- The visible face of a control panel. It hides the metal, frames the display and lets a fingertip find each key.
- Datum: the panel's middle; x right, y back.
- Below it lies a closed clear film, 158 × 72 with 2 mm corners. The film rests on round key caps, 7.5 across, and bends when a key is pressed.
- Keys: (−40.5, −25, −9.5, 10.5; −17.5), (42, 60; −2), (51; −11, 7).
- The display shows 82 × 18, centred at (−12, 0), through an 83 × 19 opening in the plate below.
- A 0.75 thick rim with a 150 × 57 opening is glued on top. A cover slides past 1.6 above the clear film.
- 1,500 a year; wiped with office cleaners.

Film cut on a steel-rule die suits a flat piece with ten outlines. The die is cheap enough for 1,500 a year. I choose grey polyester, which stands up to wiping, 0.25 mm thick with its adhesive. Under the 0.75 mm rim it leaves 0.6 mm to the sliding cover.

- **Keys:** each has a 9.5 mm hole, 1 mm wider all round than its cap. The clear film stays free to bend there, and the edge forms a 0.25 mm well that a fingertip can feel.
- **Display:** the 82 × 18 mm opening is 0.5 mm smaller per side than the one in the plate, so it hides the metal edge.
- **Outline:** 158 × 72 mm, the same as the film, so both are laid to the same edges.
- **Webs:** the narrowest, between neighbouring keys of the diamond, is 12.7 − 9.5 = 3.2 mm. It stays flat when the backing is peeled.

The model, in build123d:

```python
"""Overlay."""

from build123d import *

PANEL_L = 72
OVERLAY_T = 0.25
LCD_X = -12
LCD_VIEW = (82, 18)
KEY_ROW = (-40.5, -25, -9.5, 10.5)
KEY_ROW_Y = -17.5
KEY_CROSS = (51, -2)
KEY_STEP = 9
KEYS = [(x, KEY_ROW_Y) for x in KEY_ROW] + [(KEY_CROSS[0] + KEY_STEP * i, KEY_CROSS[1] + KEY_STEP * j) for i, j in ((-1, 0), (1, 0), (0, -1), (0, 1))]
OVERLAY, KEY_HOLE = (158, PANEL_L), 9.5  # the film is free inside KEY_HOLE; with its 1.6 N switch a key takes 2.3 to 3.6 N

with BuildPart() as overlay:
    with BuildSketch():
        RectangleRounded(*OVERLAY, 2)
        with Locations((LCD_X, 0)):
            RectangleRounded(*LCD_VIEW, 1, mode=Mode.SUBTRACT)
        with Locations(*KEYS):
            Circle(KEY_HOLE / 2, mode=Mode.SUBTRACT)
    extrude(amount=OVERLAY_T)

result = overlay.part
```
